A scanner rides up and down on the rear of a robot's column. When it is up, fingers could get under its slide; your part prevents that and carries a microphone.

Datum: the column's front face at its foot, x rearward, z up, mm. The column is 80 deep and 130 wide, open at the rear. The slide's rear face is at x 78, y ±60; its lower edge moves from z 4 to 104. Plugs under the scanner come down to z 178.

The column's foot block is recessed 2 mm underneath from x 49 and is clamped to the robot's top by M6 screws from below at (58, ±24). Cables rise through a 26 mm hole at (61, 0), which a rubber bush, flush with the robot's top, narrows to 22 mm. The microphone has an M12 thread and faces rearward at z 130; its lead comes up at (84.5, 0) in a 10 mm bush hole.

Rain; an occasional knock. 200 a year.

The slide's edge rises to z 104, so a fixed box behind it, 152 mm high, still overlaps it by 48 mm. It stays 26 mm below the scanner's plugs.

The box is 2 mm sheet of 5052-H32, cut by laser and bent. Its rear wall is at x 96 and carries the microphone in a 12.3 mm hole. The top turns in to 1 mm from the slide and the sides turn in to 0.5 mm from the column, too little for a finger.

The bottom runs forward as a flange into the recess under the foot block, where the two M6 screws clamp it. The guard thus needs no screws of its own and shows none. A 28 mm wide cut-out in the flange lets the cables pass, and a 10 mm hole the microphone's lead.

Edges are tumbled, since hands come near, and the box is painted.

The model, in build123d:

```python
"""Lift guard. A box behind the slide, which keeps fingers from under it and carries the microphone; the foot's rear screws clamp its flange."""

import math
from build123d import *

CLEAR = {3: 3.4, 4: 4.5, 5: 5.5, 6: 6.6, 8: 9.0}
PLATE_T = 6
CABLE_HOLE = 26
LEAD_HOLE = 10
COLUMN = (80, 65, 372)
FOOT_SCREWS = [(x, y) for x in (16, 58) for y in (-24, 24)]
SLIDE_X = 72
SLIDE_Y = 60
GUARD_X, GUARD_H, GUARD_T = (50, 96), 152, 2
MIC_Z = 130
MIC_LEAD_X = 84.5
RISE_X = 61
HIGH = (Align.CENTER, Align.CENTER, Align.MAX)


def across_x(x):
    """The plane at x, with coordinates (y, z)."""
    return Plane.YZ.offset(x)


def across_y(y):
    """The plane at y, with coordinates (x, z); it faces -y."""
    return Plane.XZ.offset(-y)


def spots(points, z=0, on=Plane.XY):
    return [on.location * Pos(x, y, z) for x, y in points]


def mirrored(half):
    """An outline that is symmetric about its first axis, from its upper half."""
    return [*half, *[(p[0], -p[1], *p[2:]) for p in reversed(half)]]


def outline(points, plane=Plane.XY, radius=0):
    """A sketch through corners (u, v) or (u, v, corner radius)."""
    area = sum(a[0] * b[1] - a[1] * b[0] for a, b in zip(points, [*points[1:], points[0]]))
    points = [(*p, radius)[:3] for p in (points if area > 0 else points[::-1])]
    with BuildSketch(plane) as sketch:
        Polygon(*[p[:2] for p in points], align=None)
        for r in sorted({p[2] for p in points} - {0}):
            fillet([v for v in sketch.vertices() if any(p[2] == r and math.dist(p[:2], (v.X, v.Y)) < 1e-5 for p in points)], r)
    return sketch.sketch


def folded(line, t, r, plane=Plane.XY):
    """The section of a bent sheet, which lies to the left of line; r is the inside radius."""
    ways = [(Vector(b) - Vector(a)).normalized() for a, b in zip(line, line[1:])]
    near, far = [], []
    for p, a, b in zip(line, [ways[0], *ways], [*ways, ways[-1]]):
        shift, side = Vector(-a.Y - b.Y, a.X + b.X) * (t / (1 + a.dot(b))), round(a.cross(b).Z, 6)
        near.append((*p, r + t if side > 0 else r if side else 0))
        far.append((p[0] + shift.X, p[1] + shift.Y, r if side > 0 else r + t if side else 0))
    return outline(near + far[::-1], plane)


def block(xs, ys, zs, radius=0, mode=Mode.ADD):
    extrude(outline([(xs[0], ys[0]), (xs[1], ys[0]), (xs[1], ys[1]), (xs[0], ys[1])], Plane.XY.offset(zs[0]), radius), zs[1] - zs[0], mode=mode)


def holes(places, d, depth):
    """Holes that go down from each place, against its z."""
    with Locations(*places):
        Cylinder(d / 2, depth, align=HIGH, mode=Mode.SUBTRACT)


SLIDE_BACK = SLIDE_X + PLATE_T

(toe, face), half, t = GUARD_X, COLUMN[1], GUARD_T
with BuildPart() as guard:
    extrude(folded([(toe, 0), (face, 0), (face, GUARD_H), (SLIDE_BACK + 1, GUARD_H)], t, t, across_y(SLIDE_Y)), 2 * SLIDE_Y)
    extrude(folded(mirrored([(COLUMN[0] + 0.5, half), (face, half)])[::-1], t, t, Plane.XY.offset(3 * t)), GUARD_H - 6 * t)
    block((toe - 10, RISE_X + CABLE_HOLE / 2 - 1), (-14, 14), (0, t), 4, Mode.SUBTRACT)
    holes(spots(FOOT_SCREWS[2:], t), CLEAR[6], t)
    holes([Pos(MIC_LEAD_X, 0, t)], LEAD_HOLE, t)
    holes(spots([(0, MIC_Z)], on=across_x(face)), 12.3, t)

result = guard.part
```
